A drone's upright tail fin has two skins that meet at its middle plane, and this is the left one, exposed to sun and rain and to a side gust of about 0.3 kPa. Measured from the rudder's hinge line and up from the fin's foot, the chord runs from 161 mm ahead to 59 mm behind at the foot, is 202 mm at 200 mm up and 120 mm at 385 mm, and closes at 440 mm; the surface stands up to 10 mm from the middle plane. It is glued over a 20 mm high spigot at the foot, a leading-edge strip, a spar 75 mm ahead, which ends 310 mm up, and a web 5 mm ahead. These leave bays up to 70 mm wide beside the spar, and up to 103 mm above it. The rudder reaches up to 385 mm and hangs on a fabric strip glued to this skin; the servo's hatch is in the other one. One per aircraft, 150 a year.

Everything here sits far behind the balance point, so the skin should be as thin as its bays allow. In 0.8 mm ASA a flat strip 70 mm wide, held at both edges, bows about 0.2 mm under 0.3 kPa. Above the spar, where the bay is 103 mm wide, a flat strip would bow about 0.9 mm; but the skin arches about 2 mm across that bay, which makes it several times stiffer, so 0.8 mm will do there too.

I vacuum-form it, since one shallow mould, 10 mm deep with no undercut, is cheap enough for 150 a year. ASA also keeps its strength in sunlight.

The router trims the foot open, so the skin slips over the spigot, and leaves the top closed. It cuts away the rudder's place from 0.5 mm ahead of the hinge line up to 386.5 mm, 1.5 mm above the rudder. No other opening is needed on this side, so the hinge strip has an unbroken edge to hold.

The part in CadQuery (millimetres):

```python
"""Fin left skin, lying flat: x runs aft from the hinge line, y up the fin from its foot, z out from the middle plane."""

import math
import cadquery as cq

HINGE_AT = 0.73  # of the chord
EDGE = 0.6  # half the trailing edge
HINGE_GAP = 0.5
TAIL_FOIL = (0.15, 0.14, 0.13)  # class-shape weights
TAIL_SKIN = 0.8
FIN_HIGH = 440
FIN_CHORD = 220
FIN_THICK = 0.8
RUDDER_END = 385


def rounded_chord(chord, y, length, powers):
    return chord * (1 - (abs(y) / (length + 1)) ** powers[0]) ** powers[1]


def fin_station(y):
    """Leading edge, trailing edge, and the chord that sets the thickness."""
    chord, last = (rounded_chord(FIN_CHORD, v, FIN_HIGH, (2.2, 0.45)) for v in (y, RUDDER_END))
    depth = FIN_THICK * (FIN_CHORD + (last - FIN_CHORD) * y / RUDDER_END if y < RUDDER_END else chord)
    return -HINGE_AT * chord, (1 - HINGE_AT) * chord, depth


def toward_tip(root, tip, count):
    """Loft stations, closer together at the rounded end."""
    return tuple(root + (tip - root) * math.sin(math.pi / 2 * k / count) for k in range(count)) + (tip,)


FIN_YS = toward_tip(0, FIN_HIGH, 14)
FOIL_STEPS = tuple((1 - math.cos(math.pi * k / 16)) / 2 for k in range(17))


def foil_point(y, s, inset=0):
    """x, z on the face at a fraction s of the chord, inset along its normal."""
    nose, tail, depth = fin_station(y)
    a, b, c = TAIL_FOIL

    def high(u):
        return depth * math.sqrt(u) * (1 - u) * (a * (1 - u) ** 2 + 2 * b * u * (1 - u) + c * u * u) + EDGE * u

    before, after = max(s - 0.012, 0), s + 0.012
    slope = math.atan2(high(after) - high(before), (after - before) * (tail - nose))
    return nose + s * (tail - nose) + inset * math.sin(slope), high(s) - inset * math.cos(slope)


def half_body(inset=0, past=0):
    """The body between the face and the chord plane. With past it is carried on beyond that plane and the open foot."""
    ys, wires = list(FIN_YS), []
    ys[0] -= past
    ys[-1] -= inset
    for y in ys:
        foil = [foil_point(max(y, 0), s, inset) for s in FOIL_STEPS]
        points = [cq.Vector(x, y, z) for x, z in foil]
        edge = cq.Edge.makeSpline(points, parameters=list(range(len(points))))
        nose, tail = points[0], points[-1]
        if past:
            back = [cq.Vector(tail.x + 0.3, y, -3), cq.Vector(nose.x - 0.2, y, -3)]
        else:
            back = [cq.Vector(tail.x + 0.05, y, 0)]
        wires.append(cq.Wire.assembleEdges([edge, *cq.Wire.makePolygon([tail, *back, nose]).Edges()]))
    return cq.Workplane(obj=cq.Solid.makeLoft(wires))


# Window for the rudder
y0, y1 = -10, RUDDER_END + 1.5
window = (
    cq.Workplane("XY", origin=(40 - HINGE_GAP, (y0 + y1) / 2, 0))
    .box(80, y1 - y0, 60)
    .edges("|Z")
    .fillet(1.6)
)

result = half_body().cut(half_body(TAIL_SKIN, 1)).cut(window)
```
